A robot speaks through its ears. On each side of the head this part holds a loudspeaker and covers it.

- Datum: the flat outer face of the ear, z outward. The ear is 75 mm across and its edge is rounded by 3 mm, which leaves 69 mm flat.
- The head's wall there is 2.2 mm thick, with a 56 mm hole. The head is split into a front and a rear half through the middle of that hole, and the halves close round the part.
- Loudspeaker: 50 mm across, 16 mm deep, facing outward, its 3 mm wide gasket against a seat at z 0.
- Behind the wall, 60 mm diameter is free: toward the face, a bridge inside the head passes 30 mm from the hole's axis.
- Fingers poke at it, so nothing may reach the speaker's cone.
- It should look like one even grille, dark grey.
- 100 a year, for indoor use.

Since the head closes round it, the cap needs no screws. A groove 2.4 mm wide takes the 2.2 mm wall. The rim outside is 64 mm across and the lip inside 59 mm, so neither passes the 56 mm hole and the cap is trapped.

Inside the lip a 50.2 mm recess, 5 mm deep, centres the speaker, and a shoulder 3 mm wide meets its gasket, which is glued there and holds the speaker. In front the cap domes out to 7 mm, 1.8 mm thick at the crown, which keeps a pressing finger off the cone.

The grille has 2.2 mm holes, too small for a finger, in rings 4 mm apart. The inner five rings, 90 holes, go through and open about 340 mm² for the sound. The outer two lie over the gasket and the rim, so they are blind: the pattern runs on to the edge, but the seal stays closed.

Groove, recess and holes in one small piece suit printing in PA12 at 100 a year.

CAD program (build123d, mm):

```python
"""Ear cap. A domed grille; its groove is bonded to the head's front half, and the rear half slides into it."""

import math
from build123d import *

GLUE_LINE = 0.1
FAR = 600
HEAD_WALL = 2.2
EAR_HOLE = 56
GRILLE_D, GRILLE_RISE, GRILLE_HOLE, GRILLE_PITCH = 64, 7, 2.2, 4
SPEAKER_D = 50  # outside diameter
ON_BASE = (Align.CENTER, Align.CENTER, Align.MIN)
CENTRE = ((0, 0),)
CUT = Mode.SUBTRACT


def ring_of(diameter, count, start=0):
    return [(diameter / 2 * math.cos(a), diameter / 2 * math.sin(a)) for a in (math.radians(start + 360 * k / count) for k in range(count))]


def boss(d, low, high, at=CENTRE, on=Plane.XY, mode=Mode.ADD):
    """Cylinders at points of a plane, from low to high along its normal."""
    with Locations(on.offset(low)), Locations(*at):
        Cylinder(d / 2, high - low, align=ON_BASE, mode=mode)


def hole(d, low=-FAR, high=FAR, at=CENTRE, on=Plane.XY):
    boss(d, low, high, at, on, CUT)


r, neck = GRILLE_D / 2, EAR_HOLE / 2 - GLUE_LINE
with BuildPart() as cap:
    with BuildSketch(Plane.XZ):
        with BuildLine():
            TangentArc((0, GRILLE_RISE), (r, 1.5), tangent=(1, 0))
            Polyline((r, 1.5), (r, GLUE_LINE), (neck, GLUE_LINE), (neck, -HEAD_WALL - GLUE_LINE), (r - 2.5, -HEAD_WALL - GLUE_LINE), (r - 2.5, -5),
                     (SPEAKER_D / 2 + GLUE_LINE, -5), (SPEAKER_D / 2 + GLUE_LINE, 0), (SPEAKER_D / 2 - 3, 0), (SPEAKER_D / 2 - 3, 2.6))
            TangentArc((0, GRILLE_RISE - 1.8), (SPEAKER_D / 2 - 3, 2.6), tangent=(1, 0))
            Line((0, GRILLE_RISE - 1.8), (0, GRILLE_RISE))
        make_face()
    revolve(axis=Axis.Z)
    for rings, floor in ((range(1, 6), -FAR), (range(6, 8), 1.5)):  # over the speaker's rim the holes are blind
        hole(GRILLE_HOLE, floor, FAR, [p for k in rings for p in ring_of(2 * GRILLE_PITCH * k, 6 * k, 30 / k)])

result = cap.part
```
